Please design the blade for the anticlockwise rotors (seen from above) of a folding quadcopter. Two blades make a rotor, and each can swing on its own screw so that the rotor packs flat.

Measured from the rotor axis, the blade's pivot is a steel shoulder 2.2 mm in diameter at 5 mm radius. The blade's root lies between two flat nylon faces 2.2 mm apart, with round ends of 3.2 mm radius about the pivot. It should turn freely there, clear of the post, 3.1 mm in diameter, that stands between the faces on the rotor axis. The body of the craft begins just beyond 70 mm radius.

A rotor has to lift 0.60 N at 7,800 rpm in hover on as little power as possible, and 1.75 N at 13,000 rpm with 16 mN m. It will hit grass and twigs, and fingers too. The user replaces it. Four per craft, 400,000 a year, plus spares.

Hover power falls as the disc grows, so I use most of the room: 61 mm from pivot to tip, a 132 mm rotor.

The pull outwards is the main load. The blade weighs about 1 g with its centre 31 mm from the axis, which at 13,000 rpm gives 57 N. On the 8.3 mm² beside the pivot hole that is 7 MPa on average, easy for PA6-GF30. Gating the mould at the root lays the glass fibres along the span.

The root is a 2.0 mm thick eye of 3.2 radius, with 0.1 mm of play at each face and a 2.26 hole on the 2.2 shoulder. The pull straightens the blade by itself.

The upper face bears raised letters "CCW", 3 mm high and about 0.2 mm proud, centred at 20 mm radius. Without them nothing would show the user which blade this is or which side is up: the clockwise rotors' blade, its mirror image but for the letters, has the same eye, and on this rotor it would push down and tip the craft over at take-off. I ask that blade's designer for a readable "CW" in the same place, and the arms' designer for the letters of each rotor's blades, 3 mm high, on top of the arm near the motor. The program sets the letters' sides square to the sloping face, so those towards the trailing edge lean under by 0.07 mm and would catch as the mould opens along the pivot hole. The toolmaker must cut them in line with the hole, with draft.

The chord is widest, 15.0 mm (14.2 seen from above), at 25 mm radius. The blade angle falls from about 20 degrees there to 12 near the tip, as the speed rises outwards. Camber is about 3 % of the chord; the program's 0.035 is taken on the level width between the rounded edges. The leading and trailing edges are rounded and 0.85 mm thick, which fills well in the mould and is kinder to fingers. The tip reaches 90 m/s, and cut off square it would meet fingers with the sharp edges of a face 3.2 x 0.9 mm. So its last 0.3 mm is rounded too, to about 0.3 mm radius above and below, which leaves a flat of only 2.3 x 0.25 mm with blunt edges, and a step of about 0.03 mm where the rounding begins.

The part in CadQuery (millimetres):

```python
"""Blade CCW. The origin is on the pivot, 5 mm out from the rotor axis, at half the root's thickness; x runs to the tip, y towards the leading edge, z up.
Each row of BLADE and TIP: distance from the pivot, leading edge (y, z), trailing edge (y, z), thickness."""

import cadquery as cq

HUB_R = 3.2
BLADE_T = 2.0
BLADE_SHOULDER = (2.2, 5)
BLADE = [(2.4, 1.8, 0.1, -1.8, -0.1, 1.2), (6, 4.0, 1.1, -3.7, -0.5, 1.4), (10, 5.2, 2.2, -6.0, -1.4, 1.4), (15, 5.7, 2.6, -7.9, -2.2, 1.3), (20, 5.9, 2.7, -8.3, -2.2, 1.25),
         (27, 5.9, 2.5, -7.4, -1.9, 1.15), (35, 5.7, 2.2, -6.3, -1.4, 1.1), (44, 5.3, 1.8, -5.1, -1.0, 1.0), (52, 4.8, 1.4, -4.0, -0.6, 1.0), (57, 4.1, 1.1, -3.4, -0.4, 0.95),
         (59.4, 3.0, 0.8, -3.0, -0.2, 0.95), (60.7, 1.3, 0.56, -2.5, -0.03, 0.85)]
# The rounded tip: it starts just inside the blade's end, so that the two join surely
TIP = [(60.65, 1.34, 0.57, -2.49, -0.03, 0.79), (60.85, 1.01, 0.54, -2.4, -0.01, 0.77), (60.96, 0.65, 0.52, -2.24, 0.01, 0.55), (61, 0.26, 0.49, -2.05, 0.03, 0.25)]
BLADE_EDGE, BLADE_NOSE = 0.85, 0.35  # the leading and trailing edges are rounded, and TIP rounds off the end
BLADE_CAMBER = 0.035
BLADE_STEPS = [0, 0.12, 0.35, 0.7, 1]
LETTER_C = [(1.2, 1.5), (-0.6, 1.5), (-1.2, 0.9), (-1.2, -0.9), (-0.6, -1.5), (1.2, -1.5), (1.2, -0.9), (-0.35, -0.9), (-0.6, -0.65), (-0.6, 0.65), (-0.35, 0.9), (1.2, 0.9)]
LETTER_W = [(-2, 1.5), (-1.25, -1.5), (-0.75, -1.5), (0, 0.4), (0.75, -1.5), (1.25, -1.5), (2, 1.5), (1.4, 1.5), (0.95, -0.3), (0.25, 1.5), (-0.25, 1.5), (-0.95, -0.3), (-1.4, 1.5)]
MARK, MARK_T = [(-3.7, LETTER_C), (-0.8, LETTER_C), (2.9, LETTER_W)], 0.7  # place and outline of each letter; its thickness, most of it sunk in the blade
MARK_TOP = cq.Plane((15, 0, 1.87), (1, 0, 0.017), (-0.017, -0.347, 1))  # the letters' tops, about 0.2 over the blade's upper face, which is almost flat here


def blade_line(x, ly, lz, ty, tz, t, way):
    """The upper (1), middle (0) or lower (-1) line of a blade's section, from the leading edge back."""
    edge, nose = min(BLADE_EDGE, t), BLADE_NOSE * min(1, t / BLADE_EDGE)  # both shrink where the tip is rounded off
    ly, ty = ly - nose, ty + nose
    return [cq.Vector(x, ly + (ty - ly) * s, lz + (tz - lz) * s + 4 * s * (1 - s) * BLADE_CAMBER * (ly - ty) + way * (edge + (t - edge) * f) / 2)
            for s, f in ((0, 0), (0.12, 0.72), (0.35, 1), (0.7, 0.75), (1, 0))]


def section(row):
    up, middle, down = [blade_line(*row, way) for way in (1, 0, -1)]
    nose = cq.Vector(0, BLADE_NOSE * min(1, row[-1] / BLADE_EDGE), 0)
    return cq.Wire.assembleEdges([
        cq.Edge.makeSpline(up, parameters=BLADE_STEPS),
        cq.Edge.makeThreePointArc(up[-1], middle[-1] - nose, down[-1]),
        cq.Edge.makeSpline(down[::-1], parameters=[1 - s for s in BLADE_STEPS[::-1]]),
        cq.Edge.makeThreePointArc(down[0], middle[0] + nose, up[0]),
    ])


def make_blade_ccw():
    blade = cq.Workplane(obj=cq.Solid.makeLoft([section(row) for row in BLADE]))
    # a smooth loft would overshoot between rows so close
    tip = cq.Workplane(obj=cq.Solid.makeLoft([section(row) for row in TIP], True))

    letters = cq.Workplane(MARK_TOP)
    for x, letter in MARK:
        letters = letters.polyline([(x + px, py) for px, py in letter]).close()
    letters = letters.extrude(-MARK_T)

    root = (
        cq.Workplane("XY")
        .workplane(offset=-BLADE_T / 2)
        .circle(HUB_R)
        .extrude(BLADE_T)
        .union(cq.Workplane("XY").box(8, 4.6, BLADE_T).edges("|Z").fillet(0.8).translate((4, 0, 0)))
    )
    bore = cq.Workplane("XY").circle(BLADE_SHOULDER[0] / 2 + 0.03).extrude(BLADE_T, both=True)

    return blade.union(tip).union(letters).union(root).cut(bore)


result = make_blade_ccw()
```
